- Ties two hardened plates of hand pliers together and keeps them 5.2 mm apart, so that the moving parts between them stay free.
- Each plate is 2.5 mm thick with a 3 mm hole.
- Four to a tool: 200,000 a year.
- One of the four also holds a sheet-metal hook with a 4.1 mm bore, in the middle of the gap.
- Three of them end up inside plastic grips. The channel there narrows to 4.1 mm wide and 12.7 mm across the plates, and the heads must pass through it.
- Load: light side forces and the spreading of the plates; the pivots carry the crimp.
- Permanent, and closed at the bench once the moving parts are in place.

A shoulder sets the gap without a separate spacer. It is 4 mm in diameter and 5.2 mm long, so each plate rests on a 0.5 mm ledge round its hole, and the hook turns freely on it.

The 3 mm ends pass through the plates and are set into round heads 4 mm across and 1.1 mm high. That makes 12.4 mm over both heads, which clears the grip's channel.

The steel has to flow at the bench while the hardened plates stay as they are. I therefore choose soft cold-heading steel C10C, headed from wire, which also suits 200,000 a year. The loads are light enough that it needs no hardening.

The model, in CadQuery:

```python
"""Shoulder rivet."""

import math

import cadquery as cq

PLATE, GAP = 2.5, 5.2
FACE = GAP / 2 + PLATE
RIVET_D, HEAD_D, HEAD_H = 3, 4, 1.1
SHOULDER_D = 4


def make_rivet(grip, head_d, head_h):
    """A round-headed rivet as set, from z = 0 down through its grip."""
    dome_r = ((head_d / 2) ** 2 + head_h**2) / (2 * head_h)
    half_angle = math.asin(head_d / 2 / dome_r) / 2
    mid_x = dome_r * math.sin(half_angle)
    mid_z = head_h - dome_r * (1 - math.cos(half_angle))
    return (
        cq.Workplane("XZ")
        .moveTo(0, head_h)
        .threePointArc((mid_x, mid_z), (head_d / 2, 0))
        .lineTo(RIVET_D / 2, 0)
        .lineTo(RIVET_D / 2, -grip)
        .lineTo(head_d / 2, -grip)
        .threePointArc((mid_x, -grip - mid_z), (0, -grip - head_h))
        .close()
        .revolve(360, (0, 0, 0), (0, 1, 0))
    )


shoulder = cq.Workplane("XY").circle(SHOULDER_D / 2).extrude(GAP / 2, both=True)

result = make_rivet(2 * FACE, HEAD_D, HEAD_H).translate((0, 0, FACE)).union(shoulder)
```
